- Passes the drive between two equal gears in a robot's wrist fork; it takes no torque itself.
- The two gears have 36 teeth of module 2 and stand 184 mm apart. The idler's pin is midway on the line between them.
- Heights count from the pocket's floor. The gears' teeth lie from 7 to 19 mm.
- It turns on a 6203 ball bearing (17 × 40 × 12) that sits on the fixed pin from 5.5 to 17.5 mm.
- The pocket's wall is 60 mm from the pin's axis, and its cover lies at 22 mm.
- Each mesh pushes with up to 370 N, both the same way: 740 N on the bearing.
- About 1,700 rpm, reversing constantly, in oil.
- Yearly need: 400.

A centre distance of 92 mm to a 36-tooth gear of module 2 leaves 56 teeth for the idler. Its tip is 116 mm across, 2 mm clear of the pocket's wall.

Every tooth is loaded on both flanks in each turn, so the gear is of 16MnCr5: hobbed, case-hardened and superfinished, with its bore ground after hardening.

The bearing sits almost under the teeth, its middle 1.5 mm from theirs, which keeps the 740 N from tilting the wheel. A 1.5 mm lip on the cover side stops the outer ring, and a circlip holds it from the other side.

That circlip lies beyond the 12 mm tooth width, so a hub carries the bore on to 18 mm. At 52 mm across, the hub leaves 4.75 mm of wall round the circlip's 42.5 mm groove. The wheel ends 1 mm above the pocket's floor.

The part in CadQuery (millimetres):

```python
"""Left idler. z = 0 is the teeth's face on the cover side, 19 mm above the pocket's floor, and z runs down toward the floor."""

import math
import cadquery as cq

PRESS = 0.01  # a ground journal is this much over the bore of its bearing or gear (k5), and a housing this much under its bearing (N7)
LEAD = 0.5  # lead-in chamfer
CIRCLIPS = {17: (1, 16.2, 3.8, 2.3, 3.3), 25: (1.2, 23.9, 4.4, 3, 4.2), 40: (1.75, 42.5, 5.8, 3.9, 7)}  # DIN 471, and DIN 472 for 40: thickness, groove, lug, width, gap
CLIP_PLAY = 0.1


def polar(r, angle):
    return r * math.cos(math.radians(angle)), r * math.sin(math.radians(angle))


MODULE, FACE_W, BACKLASH = 2, 12, 0.08
LEFT_IDLER_TEETH = 56
BEARINGS = {"6201": (12, 32, 10), "6203": (17, 40, 12), "16005": (25, 47, 8), "6008": (40, 68, 15), "6808": (40, 52, 7), "6812": (60, 78, 10)}
IDLER_LIP, IDLER_L = 1.5, 18
HUB_D, LIP_D = 52, 35

PRESSURE = math.radians(20)


def involute(r, pitch_r):
    """How far an involute has turned at radius r, from where it crosses the pitch circle, in radians."""
    a = math.acos(min(1, pitch_r * math.cos(PRESSURE) / r))
    return math.tan(a) - a - math.tan(PRESSURE) + PRESSURE


def spur_outline(teeth, module=MODULE, backlash=BACKLASH, addendum=1):
    pitch_r = module * teeth / 2
    root, tip = pitch_r - 1.25 * module, pitch_r + addendum * module

    def flank(k, side, r):
        return polar(r, 360 * k / teeth + side * math.degrees((math.pi * module / 2 - backlash) / 2 / pitch_r - involute(r, pitch_r)))

    outline = cq.Workplane("XY").moveTo(*flank(0, -1, root))
    for k in range(teeth):
        outline = (
            outline
            .threePointArc(flank(k, -1, pitch_r), flank(k, -1, tip))
            .threePointArc(polar(tip, 360 * k / teeth), flank(k, 1, tip))
            .threePointArc(flank(k, 1, pitch_r), flank(k, 1, root))
            .threePointArc(polar(root, 360 * (k + 0.5) / teeth), flank(k + 1, -1, root))
        )
    return outline.close()


IDLER_SEAT = BEARINGS["6203"][1]

hub = (
    cq.Workplane("XY", origin=(0, 0, FACE_W))
    .circle(HUB_D / 2)
    .extrude(IDLER_L - FACE_W)
    .faces(">Z").edges()
    .chamfer(LEAD)
)

# The bore, with the bearing's seat and the circlip's groove
lip_r, seat_r = LIP_D / 2, (IDLER_SEAT - PRESS) / 2
groove_r = CIRCLIPS[IDLER_SEAT][1] / 2
groove_z0 = IDLER_LIP + BEARINGS["6203"][2]
groove_z1 = groove_z0 + CIRCLIPS[IDLER_SEAT][0] + CLIP_PLAY
bore = (
    cq.Workplane("XZ")
    .polyline([
        (0, 0),
        (lip_r + LEAD, 0),
        (lip_r, LEAD),
        (lip_r, IDLER_LIP),
        (seat_r, IDLER_LIP),
        (seat_r, groove_z0),
        (groove_r, groove_z0),
        (groove_r, groove_z1),
        (seat_r, groove_z1),
        (seat_r, IDLER_L - LEAD),
        (seat_r + LEAD, IDLER_L),
        (0, IDLER_L),
    ])
    .close()
    .revolve(360, (0, 0, 0), (0, 1, 0))
)

result = spur_outline(LEFT_IDLER_TEETH).extrude(FACE_W).union(hub).cut(bore)
```
